An upright plate carries the right end of a sampler's X drive; its datum is the outer face at the housing's rear and floor, with the bench at z = -123. It receives 20 mm shafts ending 3.5 mm inside at y = -68, z = 74 and 204; a bearing carrier (26 mm spigot, 50 x 28 x 2.5 mm flange, M3 at ±19) at y = -103, z = 74; M4 bracket screws at y = -54.2, z = 30.8 and 43.8; M3 guard screws at y = -82.5, z = 42 and 51.5; M3 lamp screws at y = -110, z = 177 and 193; a 1.9 mm floor; rear-panel screws at z = 35, 120 and 205; an 8 mm rubber end stop at y = -68, z = 139; a foot 10 mm high under the leg, with an M4 screw at y = -58; and, 12.7 mm inside, a bar with M5 screws at y = -38 and -99, z = -103 and -87, and dowels midway. The shafts push 119 N in opposite directions, a carriage comes within 9 mm of the datum, the cover's inside ends at y = -124, z = 250, and 250 are needed yearly.

Leg and end wall could be two bolted pieces, but then a joint would lie between the shafts and the bar that locates them. I mill both from one 6061 plate, with the shaft seats and the bar's dowel holes cut from the same side.

The bar fixes the leg at 12.7 mm. Beside the carriage only 9 mm are free, so above z = 20 the plate steps down to 7 mm. The shafts' opposite pushes act in the plate's own plane, where it is 119 mm deep.

Each shaft sits 3.5 mm deep and is drawn in by a countersunk M4 screw from outside. The carrier's recess is also cut from outside, so the carrier can be removed with the plate standing.

The sheet floor slides into a groove 2.6 mm wide and 3 mm deep, which needs no screws along its edge. A shallow round pocket between the shafts places a rubber end stop.

CAD program (build123d, mm):

```python
"""Right support."""

import math
from build123d import *

DOWN = (0, 0, -1)
RIGHT = (1, 0, 0)
REAR = (0, 1, 0)
BOTH = (-1, 1)
PITCH = {3: 0.5, 4: 0.7, 5: 0.8}  # ISO metric coarse
CLEAR = {3: 3.4, 4: 4.5, 5: 5.5}
SINK = {3: 6.8, 4: 9.1}  # for ISO 10642 heads
DRILL_POINT, LEAD_IN = 140, 0.4
PIN_GRIP = 0.03
BEARING_PLAY = 0.01
DOWEL_D = 4
DOWEL_HOLE = 6.5
SHEET = 1.9
BAR_Y = -29
BAR_Z = 7
FOOT_Y = (-58, -440)
HOUSING_Z = 123
LAMP_Z = 185
LAMP_Y = -124
LAMP_SCREW_Y = 14
LAMP_SCREW_Z = 8
LEG_T, LEG_W, LEG_H, LEG_R = 12.7, 79, 113, 10
LEG_BOLT_Y, LEG_BOLT_Z = (-9, -70), (13, 29)  # from the bar's rear lower edge
WALL_T, WALL_D, WALL_H, WALL_STEP, WALL_LIP, WALL_R = 7, 121, 222, 20, 2.5, 5  # the support's upper part
PANEL_SCREW_Z = (35, 120, 205)
GROOVE_W = 2.6
GROOVE_DEPTH = 3
SHAFT_D, SHAFT_Y, SHAFT_Z, SHAFT_GAP, SHAFT_SEAT = 20, -68, 74, 130, 3.5  # stiff enough to pierce with 50 N at full reach
X_SCREW_Y = -35
X_BEARING = (8, 10.6, 16, 5)  # 688: bore, inner ring, outside, width
X_PASSAGE = 13
RETAINER_SCREW = 12.5
RING_PINCH = 0.2
CARRIER_D, CARRIER_L, CARRIER_W, CARRIER_T, CARRIER_SCREW = 26, 50, 28, 2.5, 19
BELT_SPAN, BELT_LEAN = 44.9, 10  # a belt of 70 teeth
GUARD_SCREWS = ((20.5, -22.5), (20.5, -32))
BRACKET_LEG = 26
BRACKET_FOOT = 22
UPRIGHT_T = 34
STOP_D = 8
STOP_RECESS = 1
X_TARGET_Z = 64
X_TARGET_D = 6
SENSOR = (21, 8, 7.5)
SENSOR_POST = 8
LEG_DOWEL_Z = sum(LEG_BOLT_Z) / 2
X_TARGET_Y = -UPRIGHT_T / 2 - SENSOR_POST - SENSOR[2] / 2
X_MOTOR_Y = SHAFT_Y + X_SCREW_Y + BELT_SPAN * math.sin(math.radians(BELT_LEAN))
X_MOTOR_Z = SHAFT_Z - BELT_SPAN * math.cos(math.radians(BELT_LEAN))
BRACKET_SCREWS = [(BRACKET_LEG + BRACKET_FOOT - 7, z) for z in (1, 14)]


def at(way, *points, x=None, on=Location()):
    """A place at each point of the frame on, with its z along way."""
    return [on * Location(Plane(p, x_dir=x or (REAR if way[0] else RIGHT), z_dir=way)) for p in points]


def across(x):
    """Sketch plane at x, drawn in (y, z); it extrudes to the right."""
    return Plane.YZ.offset(x)


def rect(u0, u1, v0, v1, r=0, mode=Mode.ADD):
    with Locations(((u0 + u1) / 2, (v0 + v1) / 2)):
        if r:
            RectangleRounded(abs(u1 - u0), abs(v1 - v0), r, mode=mode)
        else:
            Rectangle(abs(u1 - u0), abs(v1 - v0), mode=mode)


def corners(sketch, *points):
    return [min(sketch.vertices(), key=lambda v: math.dist((v.X, v.Y), p)) for p in points]


def half_section(*points):
    """The outline of a round piece from (diameter, z) points, to revolve about z."""
    return Face(Wire.make_polygon([(d / 2, 0, z) for d, z in points]))


def hole(d, depth, sink=0, bore=None, point=False, lead=False, angle=DRILL_POINT):
    """A hole down from each current place, with a countersink, a counterbore (diameter, depth), a lead-in or the drill's point."""
    first = bore[0] if bore else d
    sink = first + 2 * LEAD_IN if lead else sink
    mouth = [(sink, 0), (first, (first - sink) / 2)] if sink else [(first, 0)]
    mouth += [(first, -bore[1]), (d, -bore[1])] if bore else []
    tip = d / 2 / math.tan(math.radians(angle / 2)) if point else 0
    add(Solid.revolve(half_section((0, 0), *mouth, (d, -depth), (0, -depth - tip)), 360, Axis.Z), mode=Mode.SUBTRACT)


def bearing_seat(size, passage, depth, deeper=0):
    hole(passage, depth, bore=(size[2] + BEARING_PLAY, size[3] + deeper), lead=True)


def tapped(d, depth):
    """A blind thread, and its core hole two pitches deeper."""
    hole(d, depth)
    hole(d - PITCH[d], depth + 2 * PITCH[d], point=True)


def dowel_hole(tight):
    hole(DOWEL_D + (-PIN_GRIP if tight else PIN_GRIP), DOWEL_HOLE, point=True, lead=True)


side = 1

out, inward = (side, 0, 0), (-side, 0, 0)
leg_front, wall, screw_y = BAR_Y - LEG_W, -side * WALL_T, SHAFT_Y + X_SCREW_Y
with BuildPart() as plate:
    with BuildSketch(across(0)) as outline:
        rect(leg_front, BAR_Y, -LEG_H, 0)
        rect(-WALL_D, -SHEET, -WALL_LIP, WALL_H)
        fillet(corners(outline, (leg_front, -LEG_H), (BAR_Y, -LEG_H)), LEG_R)
        fillet(corners(outline, (leg_front, -WALL_LIP), (BAR_Y, -WALL_LIP), (-WALL_D, WALL_H)), WALL_R)
    extrude(amount=LEG_T, dir=inward)
    with BuildSketch(across(wall)):
        rect(-WALL_D, 0, WALL_STEP, WALL_H)
    extrude(amount=LEG_T, dir=inward, mode=Mode.SUBTRACT)
    with BuildSketch(across(-side * (LEG_T - GROOVE_DEPTH))):
        rect(-WALL_D, 0, (SHEET - GROOVE_W) / 2, (SHEET + GROOVE_W) / 2)
    extrude(amount=GROOVE_DEPTH, dir=inward, mode=Mode.SUBTRACT)
    with Locations(*at(inward, *[(-side * LEG_T, BAR_Y + y, BAR_Z + LEG_DOWEL_Z - HOUSING_Z) for y in LEG_BOLT_Y])):
        dowel_hole(tight=True)
    with Locations(*at(inward, *[(-side * LEG_T, BAR_Y + y, BAR_Z + z - HOUSING_Z) for y in LEG_BOLT_Y for z in LEG_BOLT_Z])):
        tapped(5, 8.3)
    with Locations(*at(inward, *[(wall, SHAFT_Y, SHAFT_Z + z) for z in (0, SHAFT_GAP)])):
        hole(SHAFT_D, SHAFT_SEAT, lead=True)
    with Locations(*at(out, *[(0, SHAFT_Y, SHAFT_Z + z) for z in (0, SHAFT_GAP)])):
        hole(CLEAR[4], WALL_T, sink=SINK[4])
    with Locations(*at(inward, (wall, SHAFT_Y, SHAFT_Z + SHAFT_GAP / 2))):
        hole(STOP_D + 0.5, STOP_RECESS)
    with Locations(*at(REAR, *[(wall / 2, -SHEET, z) for z in PANEL_SCREW_Z])):
        tapped(3, 7)
    with Locations(*at(DOWN, (-side * LEG_T / 2, FOOT_Y[0], -LEG_H))):
        tapped(4, 7.5)
    if side > 0:  # for the bearing carrier, the motor bracket, the belt guard and the lamp
        with BuildSketch(across(-CARRIER_T)):
            with Locations((screw_y, SHAFT_Z)):
                SlotOverall(CARRIER_L + 0.4, CARRIER_W + 0.4, rotation=90)
        extrude(amount=CARRIER_T, mode=Mode.SUBTRACT)
        with Locations(*at(out, (-CARRIER_T, screw_y, SHAFT_Z))):
            hole(CARRIER_D + 0.02, WALL_T - CARRIER_T)
        with Locations(*at(inward, *[(wall, screw_y, SHAFT_Z + s * CARRIER_SCREW) for s in BOTH])):
            hole(3, WALL_T - CARRIER_T)
        with Locations(*at(inward, *[(wall, X_MOTOR_Y + y, X_MOTOR_Z + z) for y, z in BRACKET_SCREWS])):
            hole(4, WALL_T)
        with Locations(*at(out, *[(0, screw_y + y, SHAFT_Z + z) for y, z in GUARD_SCREWS])):
            hole(CLEAR[3], WALL_T, sink=SINK[3])
        with Locations(*at(inward, *[(wall, LAMP_Y + LAMP_SCREW_Y, LAMP_Z + s * LAMP_SCREW_Z) for s in BOTH])):
            hole(3, WALL_T)
    else:  # only on the left support, so not cut here: the fixed bearing and the home sensor's target
        with Locations(*at(inward, (wall, screw_y, SHAFT_Z))):
            bearing_seat(X_BEARING, X_PASSAGE, WALL_T, -RING_PINCH)
        with Locations(*at(out, *[(0, screw_y, SHAFT_Z + s * RETAINER_SCREW) for s in BOTH])):
            hole(CLEAR[3], WALL_T, sink=SINK[3])
        with Locations(*at(inward, (wall, SHAFT_Y + X_TARGET_Y, SHAFT_Z + X_TARGET_Z))):
            hole(X_TARGET_D, WALL_T)

result = plate.part
```
